- Closes the left end of a control box and lets three cords in.
- Box: a channel of 2 mm steel sheet, 140 mm high and 99 mm deep outside, its four long edges rounded to 4 mm. Spatter and dust must stay out of the joint.
- Datum: mid-height of the box, at its rear face. Height runs up, depth forward.
- Mains cord, 7 mm: M16 gland; goes to terminals at height 30, which stand 20 mm deep.
- Motor cord, 7 mm: M16 gland; goes to a clip on the rear wall at height -50.
- Pedal conduit: M20 fitting; its cord goes to a clip on the bottom wall at depth 66.
- Threads are 8 mm long. Locknuts inside: M16, 22 mm across flats and 5 thick; M20, 24 and 4.
- The box tilts. At 90° this end faces the bench, and the machine's base reaches out to depth 35: the cords must hang down beside it.
- Yearly need: 600.

A flat plate does this job: 2 mm DC01 steel, laser-cut, welded to the channel all round and then powder coated. Its 140 x 99 mm outline and 4 mm corners follow the channel, so the weld can be dressed flush. With a 5 mm locknut, 2 mm of plate uses 7 of the gland's 8 mm of thread.

The places of the holes are the real choice:

- **Mains and motor, depth 45.** With the box tilted to 90°, the near side of a 7 mm cord hangs 45 - 3.5 - 35 = 6.5 mm outside the base. 
- **Mains at height 0, motor at -34.** Each is on the side of its own terminals or clip, and 8.6 mm stays free between the nuts' corners.
- **Pedal at height -39, depth 77.** Its cord runs straight on to the bottom wall, away from the mains. Its locknut's corners clear those of the motor's by 5.8 mm.

The holes are 16.4 and 20.4 mm, 0.4 mm over the threads.

The part in OpenSCAD (millimetres):

```openscad
// Entry end.

$fn = 96;

box_h = 140;
box_d = 99;
box_t = 2;
// height, depth, thread; tilted, all three point down beside the base
mains_entry = [0, 45, 16];
motor_entry = [-34, 45, 16];
pedal_entry = [-39, 77, 20];

eps = 0.01;

// x is the height in the box, y the depth.
module box_end() {
    r = 2 * box_t;
    linear_extrude(box_t)
        translate([-box_h / 2, 0])
            offset(r)
                translate([r, r])
                    square([box_h - 2 * r, box_d - 2 * r]);
}

difference() {
    box_end();
    for (entry = [mains_entry, motor_entry, pedal_entry])
        translate([entry[0], entry[1], -eps])
            cylinder(r = entry[2] / 2 + 0.2, h = box_t + 2 * eps);
}
```
